Background: a rescue robot's 3 mm floor stops 1.4 mm short of each upright side plate. Stones under the hull push its edge upward, so something has to tie the two together along each side.

Requirements, measured from the hull's middle, the floor's top and the side plate's inner face:
- Five M4 countersunk screws come up through the floor at 0, ±64 and ±128 mm, 8 mm from the side plate.
- Four M4 countersunk screws come through the 3 mm side plate at ±32 and ±96 mm, 4 mm above the floor.
- Cross members leave 330 mm of length. Other parts leave 14 mm of width and 16 mm of height.
- One stone can lift the edge with 1 kN.
- Four pieces a year.

Two rows of screws at right angles call for a solid bar that touches both plates. I saw it from 6061-T6 flat bar, 12 x 8 mm, and drill and tap it; a folded angle would need nuts.

The height of 8 mm puts the side screws at mid-height, with 2 mm of metal above and below their threads. It also gives the floor's screws 7 mm of thread. The width of 12 mm leaves 2 mm beyond the floor's threads and gives the side screws 9 mm.

The rows are staggered by 32 mm. In line, their holes would run into each other. At 329 mm the rail drops between the cross members with 1 mm to spare.

If one side screw takes the whole 1 kN, its core sees 1000 / 7.75 = 129 MPa in shear.

CAD program (FreeCAD, mm):

```python
"""Floor rail. Along x, standing on z = 0, with its face for the side plate on y = 0."""

import FreeCAD as App
import Part
from FreeCAD import Vector

BAR = 10
FLOOR_BAR_X = 170
RAIL, RAIL_HOLE = (2 * FLOOR_BAR_X - BAR - 1, 12, 8), 8  # ties the floor's edge to the side plate; the floor's screws, from the side plate
RAIL_FLOOR_X, RAIL_SIDE_X = (-128, -64, 0, 64, 128), (-96, -32, 32, 96)


def drilled(d, depth, start, way):
    return Part.makeCylinder(d / 2, depth, start, way)


length, width, high = RAIL
rail = Part.makeBox(length, width, high, Vector(-length / 2, -width, 0))
holes = [drilled(4, high, Vector(x, -RAIL_HOLE, high), Vector(0, 0, -1)) for x in RAIL_FLOOR_X]
holes += [drilled(4, width, Vector(x, 0, high / 2), Vector(0, -1, 0)) for x in RAIL_SIDE_X]

result = rail.cut(holes)
Part.show(result)
```
